Four legs hold up the base of a milling machine, each between a side beam 120 mm wide and a 15 mm foot plate, 218 mm long, whose underside is 277 mm below the beam. A swivel castor under the foot plate, on the beam's centreline, carries up to about 3.6 kN with its wheel 50 mm off the swivel's axis, in any direction. A fitter must be able to reach the middle of the foot plate from the machine's inner side, to put a levelling mount there instead. Yearly need: 120.

A closed tube would be stiff enough but would shut the fitter out, so the leg is a channel that opens inward. It is laser-cut from 6 mm S235 and folded twice with an 8 mm inside radius, 120 x 231 mm outside and 277 mm high. The 120 mm matches the beam above. Inside the flanges, 219 mm remains. A channel 230 mm wide outside would leave the 218 mm foot plate no play, and the plate could not be relied on to drop in. The extra millimetre, with the width folded to within 0.5 mm, gives it 0.5 to 1.5 mm; the foot plate then drops in and is welded along three sides.

The wheel can stand 50 mm inward of the swivel's axis, which itself lies 27 mm inward of the channel's centroid, so it bends the leg with 3600 x 77 = 277,000 N mm. In its weaker direction the channel has a section modulus of about 45,000 mm³, which gives 6 MPa. Direct compression adds little more than 1 MPa. The thickness is therefore generous for strength; it gives the welds to the beam and the foot plate solid metal to bite on.

CAD program (OpenSCAD, mm):

```openscad
// Leg.

$fn = 96;

SIDE_Z = 462;
LEG_W = 120;
LEG_L = 231;  // leaves the 218 mm foot plate 1 mm of play between the flanges; fold to within 0.5
LEG_T = 6;
LEG_BEND = 8;
CASTOR_H = 185;

// A rectangle that runs out past the open side, rounded by r about the bend centres.
module bend_outline(r) {
    inset = LEG_T + LEG_BEND;
    offset(r = r)
        translate([-LEG_W / 2 - inset, -LEG_L / 2 + inset])
            square([LEG_W, LEG_L - 2 * inset]);
}

// The section of the sheet, with an inside radius LEG_BEND at each bend.
module bent_section() {
    difference() {
        bend_outline(LEG_BEND + LEG_T);
        bend_outline(LEG_BEND);
        // trim the flanges and open the channel towards -x
        translate([-LEG_W * 3 / 2, -LEG_L])
            square([LEG_W, 2 * LEG_L]);
    }
}

module leg() {
    linear_extrude(height = SIDE_Z - CASTOR_H)
        bent_section();
}

leg();
```
